This part walls a survey drone's parachute bay, between the curved belly, with a lid opening 161 wide from y 162 to 329, and a plywood floor at z 109 (mm; x from the centreline, y aft, z up). It carries two catapult studs at x ±45.5, y 154.5, z 75.5, each pulled forward with 228 N; the parachute's release block, on M3 screws at x −26.5 and −15.7, y 142, z 90, pulled aft with 456 N at x −19, z 95, its back at y 160; a 5 × 16 bridle pin at y 320.5, z 98; two servos ahead of the bay, with upright output axes at x 0, y 156 and x −48.5, y 148.4; and the battery's 177 N forward at y 166, above the floor. Longerons on the floor, with inner faces at x ±40.5, 18 high at their front end and reaching down to z 94 behind the bay, and the wing-root ribs, with inner faces at x ±137.4, can share these loads; 150 a year, outdoors.

The loads of launch, parachute and battery meet here, at odd heights over a curved skin. One sintered PA12 piece joins them without brackets, and its lugs and undercuts need no tool.

The side walls are 1.2 mm; the front and rear walls, which take the pulls, are 3 mm. A 1.4 mm flange is glued to the belly and forms the lid's ledge. It doubles to 2.8 mm under the studs and the block's posts. Gussets 11 mm high brace the stud bosses to the front wall.

A pier fills the 3 mm between block and front wall, but it ends at x −29.5, 10.5 mm beside the pull. The block turns about that edge, so the posts, 3 and 13.8 mm from it, take most of the 456 N: about 70 N and 330 N. The web that braces the second post to the wall is 2.5 × 21 mm; alone, with the pull 17 mm above its foot, it would bear 330 × 17 / 184 = 30 MPa, against some 48 for sintered PA12. Beside the pier, a 21 mm window with a round sill of 3 mm radius lets the bridle through without a sharp edge.

The front wall rises through the floor as the battery's stop. Its two ears are glued to the longerons over 12 × 18 mm each, which gives 1.1 MPa at 456 N.

CAD program (CadQuery, mm):

```python
"""Bay frame. Walls of the parachute bay, with the hard points of studs, release, servos and bridle, and the battery's front stop."""

import math
import cadquery as cq

LEFT, RIGHT = 1, -1
SIDES = (LEFT, RIGHT)
CHORD_STATIONS = (0, 0.08, 0.25, 0.5, 0.78, 1)
BODY_ROWS = [
    (0, 2, 483, 116.5, (104, 93, 72, 72, 80, 95), (132, 175, 196, 192, 173, 140)),
    (22, 3, 484, 116.5, (105, 94, 72, 73, 82, 96), (131, 174, 195, 191, 172, 139)),
    (40, 9, 471, 116.5, (106, 94, 73, 77, 92, 115), (130, 172, 194, 187, 165, 119)),
    (62, 29, 463, 116.5, (107, 93, 77, 86, 102, 115), (129, 166, 186, 173, 147, 119)),
    (84, 58, 455, 116.5, (109, 97, 90, 97, 106, 115), (127, 154, 166, 154, 136, 119)),
    (104, 90, 448, 117, (111, 104, 100, 101, 108, 115), (124, 140, 150, 143, 130, 119)),
    (124, 122, 444, 117, (113, 108, 103, 103, 108, 115), (122, 136, 145, 139, 127, 119)),
]
WING_ROWS = [
    (150, 150, 457, 118, 116.5, 11.5, 22),
    (190, 181, 470, 118.5, 117.5, 11, 16),
    (240, 215, 487, 119, 118.5, 10.5, 13.5),
    (310, 246, 510, 119.5, 119.5, 10.5, 12.5),
    (390, 280, 536, 120, 120, 10.5, 11.5),
    (470, 315, 562, 120.5, 121, 9.5, 10.5),
    (540, 344, 585, 121, 122, 9, 10),
    (585, 367, 600, 122, 123, 8.5, 9),
    (620, 399, 612, 123.5, 124, 8, 7.5),
    (650, 442, 621, 125.5, 126, 7, 6.5),
    (673, 494, 621, 130, 130, 4.5, 4.5),
    (686, 544, 610, 133, 133, 3, 3),
    (690, 574, 597, 135, 135, 2, 2),
]
AIRFOIL_BELOW = (0.4, 0.85, 1.05, 1.02, 0.85, 0)
AIRFOIL_ABOVE = (0.28, 0.77, 0.93, 0.59, 0.18, 0)  # reflexed, so that the aircraft cruises with its elevons near neutral
WING_EDGE = 3  # thickness of the trailing edge
TAIL_U = 12
BODY_STATIONS = [k / 2 for k in range(15)]
SEAM_Z = 117
WALL = 1
BOND = 0.2  # glue line, and the play of sintered pieces
ROOT_X = 139.4
STUD_X, STUD_Y, STUD_SEAT_Z, STUD_BOSS_Z = 45.5, 154.5, 75.5, 82
STUD_D = 12
STUD_GUSSET = (2.8, 11)  # thickness and height
LID_HALF = 80
LID_REAR = 328
LID_GAP = 0.7
LID_PIVOT = (LID_REAR + 2 * LID_GAP, 78.1)
LIP_W = 24
SIGHT_X, SIGHT_Y, SIGHT = -19, 155, 5
LATCH_Y = 156
LATCH_Z = 79.1
LATCH_LEAN = 1.6  # the slope of the belly, so that the arm lies flat on the lid
PLY, FLOOR_Z, FLOOR_HALF = 2, 109, 100
BAY_HALF, BAY_FRONT, BAY_REAR, BAY_WALL, BAY_BEAM, BAY_CORNER = 78, 166, 329.5, 1.2, 3, 10
BAY_FLANGE = 1.4
ROOF_Z = 106
ROOF_LEDGE = (2.5, 1)
RIB_T = 2
JOINER_Y = 367
SOCKET_D = 12
CHEEK_X, CHEEK_T, EAR_REAR, EAR_Z = 39.4, 2, 175, (80, 129)  # cheeks and ears, which are glued to the flanks of the longerons
BULKHEAD_Y = JOINER_Y - SOCKET_D / 2 - PLY  # front of the bulkhead behind the bay; the cheeks end 6 mm ahead of it
RELEASE_Y = SIGHT_Y
RELEASE_Z = 95
RELEASE_TRAVEL = 12
BLOCK_X = (-39, -11.2)
BLOCK_Y = (137.5, 160)
BLOCK_Z = (90, 100)
BLOCK_SCREWS = [(-26.5, 142), (-15.7, 142)]
INSERT_HOLE = (4, 6.5)  # takes an M3 heat-set insert, its melt and the end of the block's screw
CRANK_SCREW_L, CRANK_CLEAR = 5, 1.2  # the crank's screw, and the room over its tip
SOLE_X, SOLE_FRONT, SOLE_CORNER = (-38, -4), 134, 3  # spreads the load of the block's posts over the belly
SPOOL_D = 8
SPOOL_FLANGE = 1.5
SPOOL_GROOVE = 3.9
SPOOL_W = 2 * SPOOL_FLANGE + SPOOL_GROOVE
WINDOW_W, SILL_Z, SILL_R = 21, 84, 3  # a finger passes the window in the bay's wall, and the bridle runs over its round sill
BRIDLE_PIN, BRIDLE_PIN_AT, BRIDLE_LUG = (5, 16), (320.5, 98), (4, 6.5)  # each lug's thickness, and its reach round the pin
SERVO_W = 12
SERVO_TOWER = (11, 3)
SERVO_TAB_Z = (-6, -4)
SERVO_SCREWS = (-8.5, 19.5)
ARM_Z = 6.5
ARM_T = 2
CRANK_R = 8


def faired(points, s):
    """The point at s of the cubic B-spline that these points control; it starts at the first and ends at the last."""
    k = max(min(int(s), len(points) - 2), 0)
    t = s - k
    padded = [[2 * a - b for a, b in zip(*points[:2])], *points, [2 * b - a for a, b in zip(*points[-2:])]]
    weights = ((1 - t) ** 3, 3 * t**3 - 6 * t**2 + 4, -3 * t**3 + 3 * t**2 + 3 * t + 1, t**3)
    return tuple(sum(v * w for v, w in zip(values, weights)) / 6 for values in zip(*padded[k:k + 4]))


def loft_net():
    """Control points of the half span, one list for each place round the section: lower trailing edge, nose, upper trailing edge."""
    rows = list(BODY_ROWS)
    for x, front, rear, z_front, z_rear, below, above in WING_ROWS:
        low = [z_front + (z_rear - z_front - WING_EDGE / 2) * t - below * f for t, f in zip(CHORD_STATIONS, AIRFOIL_BELOW)]
        high = [z_front + (z_rear - z_front + WING_EDGE / 2) * t + above * f for t, f in zip(CHORD_STATIONS, AIRFOIL_ABOVE)]
        rows.append((x, front, rear, z_front, low, high))
    rows = [(-row[0], *row[1:]) for row in rows[2:0:-1]] + rows
    shares = (*CHORD_STATIONS[::-1], 0, *CHORD_STATIONS)
    return list(zip(*([(x, front + (rear - front) * t, z) for t, z in zip(shares, (*low[::-1], nose, *high))] for x, front, rear, nose, low, high in rows)))


LOFT_NET = loft_net()


def rib_line(s):
    return [faired(line, s + 2) for line in LOFT_NET]


def skin(s, u):
    """The point of the skin at row s and place u round the section, and the outward normal there."""
    at = lambda ds, du: cq.Vector(*faired(rib_line(s + ds), u + du))
    return at(0, 0), (at(0.01, 0) - at(-0.01, 0)).cross(at(0, 0.01) - at(0, -0.01)).normalized()


def inner_point(s, u, depth):
    """The point that lies depth inside the skin, in the plane of its row."""
    point, normal = skin(s, u)
    across = cq.Vector(0, normal.y, normal.z)
    return point - across * (depth / across.Length**2)


def skin_section(s, depth, side=LEFT):
    """The section at row s, depth inside the skin. It runs out past the trailing edge, and leaves the shell open there."""
    places = [k / 2 for k in range(2 * TAIL_U + 1)]
    places[0], places[-1] = -0.02, TAIL_U + 0.02
    points = [cq.Vector(side * p.x, p.y, p.z) for p in (inner_point(s, u, depth) for u in places)]
    return cq.Wire.assembleEdges([cq.Edge.makeSpline(points, parameters=places), cq.Edge.makeLine(points[-1], points[0])])


def body_loft(depth):
    return cq.Solid.makeLoft([skin_section(s, depth, RIGHT) for s in BODY_STATIONS[:0:-1]] + [skin_section(s, depth) for s in BODY_STATIONS])


def block(x, y, z, radius=0):
    """A box between two values on each axis, with its upright edges rounded if there is a radius."""
    size = [abs(b - a) for a, b in (x, y, z)]
    box = cq.Workplane("XY", origin=(min(x), min(y), min(z))).box(*size, centered=False)
    return box.edges("|Z").fillet(radius) if radius else box


def about(middle, width):
    return middle - width / 2, middle + width / 2


lean = math.radians(LATCH_LEAN)
LATCH_SERVO = cq.Plane(origin=(0, LATCH_Y, LATCH_Z), xDir=(1, 0, 0), normal=(0, -math.sin(lean), -math.cos(lean)))
CRANK_SWING = math.asin(RELEASE_TRAVEL / 2 / CRANK_R)
SPOOL_X = BLOCK_X[0] - SPOOL_W / 2
CRANK_RISE = CRANK_R * (1 - math.cos(CRANK_SWING))
RELEASE_SERVO = cq.Plane(
    origin=(SPOOL_X - RELEASE_TRAVEL / 2, RELEASE_Y - CRANK_R + CRANK_RISE / 2, RELEASE_Z + SPOOL_D / 2 + 2 * BOND + ARM_Z + ARM_T),
    xDir=(-1, 0, 0),
    normal=(0, 0, -1),
)
CRANK_TIP_Z = RELEASE_SERVO.origin.z - ARM_Z - ARM_T + CRANK_SCREW_L

room = body_loft(WALL + BOND)  # what bonded pieces may fill inside the shells
outer = BAY_HALF + BAY_WALL
front_face, rear_face = BAY_FRONT - BAY_BEAM, BAY_REAR + BAY_BEAM
(gusset_t, gusset_h), (lug_t, lug_r), (pin_y, pin_z) = STUD_GUSSET, BRIDLE_LUG, BRIDLE_PIN_AT
boss_w, boss_front, rib_face = STUD_D + 2, STUD_Y - 8, ROOT_X - RIB_T - BOND / 2
arm = [(BAY_HALF, 0), (rib_face, 0), (rib_face, SEAM_Z + 2), (FLOOR_HALF + 12, SEAM_Z + 2), (FLOOR_HALF, FLOOR_Z), (BAY_HALF, FLOOR_Z)]
servo_seats = [
    cq.Plane(origin=servo.toWorldCoords((x, 0, SERVO_TAB_Z[1])), xDir=servo.xDir, normal=servo.zDir)
    for servo in (LATCH_SERVO, RELEASE_SERVO)
    for x in SERVO_SCREWS
]

# walls, with the notch in which the lid's lip swings
frame = block((-outer, outer), (front_face, rear_face), (0, FLOOR_Z))
frame = frame.cut(block(about(0, LIP_W + 3 * BOND), (BAY_REAR, rear_face), (0, LID_PIVOT[1] + 10)))

# gluing flange, which is also the ledge of the lid
flange = block(about(0, 2 * LID_HALF + 14), (STUD_Y - 9, BAY_REAR + 6), (0, 200), 5)
frame = frame.union(flange.cut(room.moved(cq.Location((0, 0, BAY_FLANGE)))))

# hard points, on a doubled strip of the flange
strip = block((-outer, outer), (STUD_Y - 9, front_face), (0, 200))
strip = strip.union(block(SOLE_X, (SOLE_FRONT, STUD_Y), (0, 200), SOLE_CORNER))
frame = frame.union(strip.cut(room.moved(cq.Location((0, 0, 2 * BAY_FLANGE)))))
for side in SIDES:
    frame = frame.union(block(about(side * STUD_X, boss_w), (boss_front, front_face), (0, STUD_BOSS_Z)))
    for x in about(side * STUD_X, boss_w - gusset_t):
        frame = frame.union(
            cq.Workplane("YZ", origin=(x, 0, 0))
            .polyline([(boss_front, STUD_BOSS_Z), (front_face, STUD_BOSS_Z), (front_face, STUD_BOSS_Z + gusset_h)])
            .close()
            .extrude(gusset_t / 2, both=True)
        )
    # the front wall runs on to the root rib; a cheek behind the rear wall is glued to the longeron
    frame = frame.union(
        cq.Workplane("XZ", origin=(0, BAY_FRONT, 0))
        .polyline([(side * x, z) for x, z in arm])
        .close()
        .extrude(BAY_BEAM)
    )
    frame = frame.union(block(about(side * CHEEK_X, CHEEK_T), (rear_face, BULKHEAD_Y - 6), (0, FLOOR_Z)))

# the posts of the release block, braced to the wall beside the ring, the pier on which its back bears, and the stop of its pin
for (x, y), way in zip(BLOCK_SCREWS, (-1, 1)):
    frame = frame.union(cq.Workplane("XY").moveTo(x, y).circle(4).extrude(BLOCK_Z[0]))
    frame = frame.union(block((x + way * 1.5, x + way * 4), (y, front_face), (0, BLOCK_Z[0])))
frame = frame.union(block((BLOCK_X[0], SIGHT_X - WINDOW_W / 2), (BLOCK_Y[1], front_face), (0, FLOOR_Z)))
pin_stop = BLOCK_X[0] - SPOOL_W - RELEASE_TRAVEL
frame = frame.union(block((pin_stop - 3, pin_stop), (RELEASE_Y - 3, front_face), about(RELEASE_Z, 6)))
for x, y, z in (seat.origin.toTuple() for seat in servo_seats):
    frame = frame.union(block(about(x, 4.6), (y - 2.4, front_face), (z - 7.5 if z > BLOCK_Z[1] else 0, z + 0.2)))
frame = frame.intersect(cq.Workplane(obj=room))

studs = [(side * STUD_X, STUD_Y) for side in SIDES]
frame = (
    frame.union(cq.Workplane("XY", origin=(0, 0, STUD_SEAT_Z)).pushPoints(studs).circle(STUD_D / 2).extrude(STUD_BOSS_Z - STUD_SEAT_Z))
    .cut(cq.Workplane("XY", origin=(0, 0, STUD_SEAT_Z)).pushPoints(studs).circle(1.7).extrude(10, both=True))
    .cut(cq.Workplane("XY", origin=(0, 0, STUD_BOSS_Z)).pushPoints(studs).circle(4).extrude(gusset_h))
)
frame = frame.cut(block((-BAY_HALF, BAY_HALF), (BAY_FRONT, BAY_REAR), (0, FLOOR_Z), BAY_CORNER))

# the ledge of the bay's roof
ledge_w, ledge_t = ROOF_LEDGE
ledge_z = (ROOF_Z - ledge_t, ROOF_Z)
ledge = block((-BAY_HALF, BAY_HALF), (BAY_FRONT, BAY_REAR), ledge_z, BAY_CORNER).cut(
    block((ledge_w - BAY_HALF, BAY_HALF - ledge_w), (BAY_FRONT + ledge_w, BAY_REAR - ledge_w), ledge_z, BAY_CORNER - ledge_w)
)
frame = frame.union(ledge)

# the front wall rises through the floor as the battery's stop, between two ears that are glued to the longerons
frame = frame.union(block(about(0, 2 * CHEEK_X), (front_face, BAY_FRONT), (FLOOR_Z, EAR_Z[1])))
for side in SIDES:
    frame = frame.union(
        cq.Workplane("YZ", origin=(side * CHEEK_X, 0, 0))
        .polyline([(front_face, EAR_Z[0]), (BAY_FRONT, EAR_Z[0]), (EAR_REAR, EAR_Z[0] + EAR_REAR - BAY_FRONT), (EAR_REAR, EAR_Z[1]), (front_face, EAR_Z[1])])
        .close()
        .extrude(CHEEK_T / 2, both=True)
    )

# lugs of the pin round which the bridle's rear leg turns
for x in about(0, BRIDLE_PIN[1] - lug_t):
    lug = block(about(x, lug_t), (pin_y - lug_r, rear_face), (pin_z - lug_r, ROOF_Z)).edges("|X and <Z").fillet(lug_r - 1)
    pin_hole = cq.Workplane("YZ", origin=(x, 0, 0)).moveTo(pin_y, pin_z).circle(BRIDLE_PIN[0] / 2 + 0.75 * BOND).extrude(lug_t, both=True)
    frame = frame.union(lug.cut(pin_hole))

# ways for the bridle and the latch, and the seats of the servos
frame = frame.cut(block(about(SIGHT_X, SIGHT), about(SIGHT_Y, SIGHT), (0, FLOOR_Z)))
frame = frame.cut(block(about(SIGHT_X, WINDOW_W), (front_face, BAY_FRONT), (SILL_Z - SILL_R, ROOF_Z - ROOF_LEDGE[1])))
frame = frame.union(
    cq.Workplane("YZ", origin=(SIGHT_X, BAY_FRONT - SILL_R, SILL_Z - SILL_R))
    .circle(SILL_R - 0.01)
    .extrude((WINDOW_W + 1) / 2, both=True)
)
frame = frame.cut(block(BLOCK_X, BLOCK_Y, BLOCK_Z))
frame = frame.cut(cq.Workplane("XY").moveTo(0, LATCH_Y).circle(SERVO_TOWER[0] / 2 + 0.5).extrude(LATCH_Z))
for seat in servo_seats:
    frame = frame.cut(cq.Workplane(seat).rect(4.8, SERVO_W).extrude(-1))
    frame = frame.cut(cq.Workplane(seat).circle(0.85).extrude(6.5))

# a step under the nose of the release servo's inner seat lets the crank's screw pass
frame = frame.cut(block(about(SPOOL_X, RELEASE_TRAVEL), (SOLE_FRONT, RELEASE_Y + 2), (BLOCK_Z[1], CRANK_TIP_Z + CRANK_CLEAR)))
frame = frame.cut(cq.Workplane("XY", origin=(0, 0, BLOCK_Z[0])).pushPoints(BLOCK_SCREWS).circle(INSERT_HOLE[0] / 2).extrude(-INSERT_HOLE[1]))

result = frame
```
